The last joint of a robot arm drives its tool barrel through this part, 200 a year. Heights count from the output bearing's face, which is 60 mm across and has a 20 mm bore, eight M4 threads on a 46 mm circle (the first at 22.5°) and on the same circle a 3 mm dowel hole (180°). The fixed ring round it lies 1 mm lower. The barrel slips over with an 82 mm bore that begins at 4.5 mm and ends in a shoulder at 11.5 mm; six M4 screws on a 74 mm circle (the first at 30°) and on the same circle a 3 mm dowel (180°) come down from it. A light strip fills the space outside 74 mm diameter up to 3.7 mm. On top stand a circuit board, on M2.5 spacers at 26 mm radius (0°, 135°, 225°), and a cable clip with an M3 screw at 15 mm radius (90°). Lines pass through a 13 mm tube in the middle. The joint gives up to 43 N m, and the load bends the disc with 25 N m.

Two centring diameters must run true, so the disc is turned from bar and then drilled. 7075 is chosen for its strong threads, since the barrel hangs on M4 screws with at most 7 mm of thread.

A 19.96 mm pilot, 2 mm long, centres it in the bearing, and an 81.96 mm rim centres the barrel. The lower 4.5 mm is only 69 mm across and so clears the light strip by 2.5 mm. The middle is 11.5 mm thick, the rim 7 mm.

Bending pulls the worst barrel screw with 4 × 25 / (6 × 0.074) = 225 N. Dowels on both circles fix the barrel's angle to the bearing. The 15 mm bore is chamfered at the top, where the lines come out.

The part in OpenSCAD (millimetres):

```openscad
// Wrist disc. The output flange of the last joint, inside the barrel. Z counts from the mouth of the joint's housing; the output bearing's face is at z = 8

$fn = 96;
eps = 0.01;

CLEARANCE = 4.5;  // for M4
SLIP = 0.04;
LEAD_IN = 0.4;
STANDOFF_START = 90;

// Screw circles are [thread, count, diameter]
skin = 92;         // the link's diameter at its light ring
light = 12;        // the light ring's width
band = [7, 5];     // the width of the disc's rim and the barrel's wall round it
face = 8;          // the output bearing's face
roller_bore = 20;  // crossed roller bearing
tube_bore = 13;    // cable tube
dowel = 3;         // clocks the drive in its link, and what sits on its output
mount = [3, 8, 78];
output = [4, 8, 46];

band_start = light + 0.5;
band_end = band_start + band[0];
spigot = skin - 2 * band[1];

BRACKET_SCREW = 6.5;
BARREL_SCREWS = [4, 6, 74];
TOOL_BOARD_SCREWS = [for (angle = [0, 135, 225]) [26, angle]];  // between the output's screws

WRIST_DISC_TOP = band_end;

function toward(a, b, distance) = a + distance * (b - a) / norm(b - a);

function polar(r, angle) = r * [cos(angle), sin(angle)];

// The places of a screw circle; the first lies half a step from X
function screw_circle(screws) =
    [for (k = [0 : screws[1] - 1]) polar(screws[2] / 2, (180 + 360 * k) / screws[1])];

// The half section of a turned piece. Corners are [diameter, z], or [diameter, z, chamfer]
module profile(corners) {
    n = len(corners);
    sharp = [for (c = corners) [c[0] / 2, c[1]]];
    polygon([
        for (k = [0 : n - 1])
            for (beside = len(corners[k]) > 2 ? [sharp[(k + n - 1) % n], sharp[(k + 1) % n]] : [undef])
                is_undef(beside) ? sharp[k] : toward(sharp[k], beside, corners[k][2])
    ]);
}

// Like holes that go down from the top of the disc
module holes(spots, d, depth) {
    for (spot = spots)
        translate([spot[0], spot[1], WRIST_DISC_TOP - depth - eps])
            cylinder(d = d, h = depth + 2 * eps);
}

// On a screw circle, at -X
module dowel_hole(screws, depth) {
    holes([[-screws[2] / 2, 0]], dowel, depth);
}

// For the piece's seat on the output bearing: its screws, the bracket's and the dowel
module flange_holes() {
    depth = WRIST_DISC_TOP - face;
    holes(screw_circle(output), CLEARANCE, depth);
    // For the cable bracket, which stands beside the bore
    holes([polar(tube_bore / 2 + 2 + BRACKET_SCREW, STANDOFF_START)], 3, depth);
    dowel_hole(output, depth);
}

module wrist_disc_holes() {
    holes([for (spot = TOOL_BOARD_SCREWS) polar(spot[0], spot[1])], 2.5, WRIST_DISC_TOP - face);
    holes(screw_circle(BARREL_SCREWS), BARREL_SCREWS[0], band[0]);
    dowel_hole(BARREL_SCREWS, band[0]);
    flange_holes();
}

difference() {
    rotate_extrude($fn = 192)
        profile([
            // the spigot that centres the piece in the output bearing
            [tube_bore + 2, face - 2, 0.8],
            [roller_bore - SLIP, face - 2, LEAD_IN],
            [roller_bore - SLIP, face],
            [mount[2] - 9, face],
            [mount[2] - 9, band_start],
            [spigot - SLIP, band_start],
            [spigot - SLIP, WRIST_DISC_TOP, 0.6],
            [tube_bore + 2, WRIST_DISC_TOP, 1.5]
        ]);
    wrist_disc_holes();
}
```
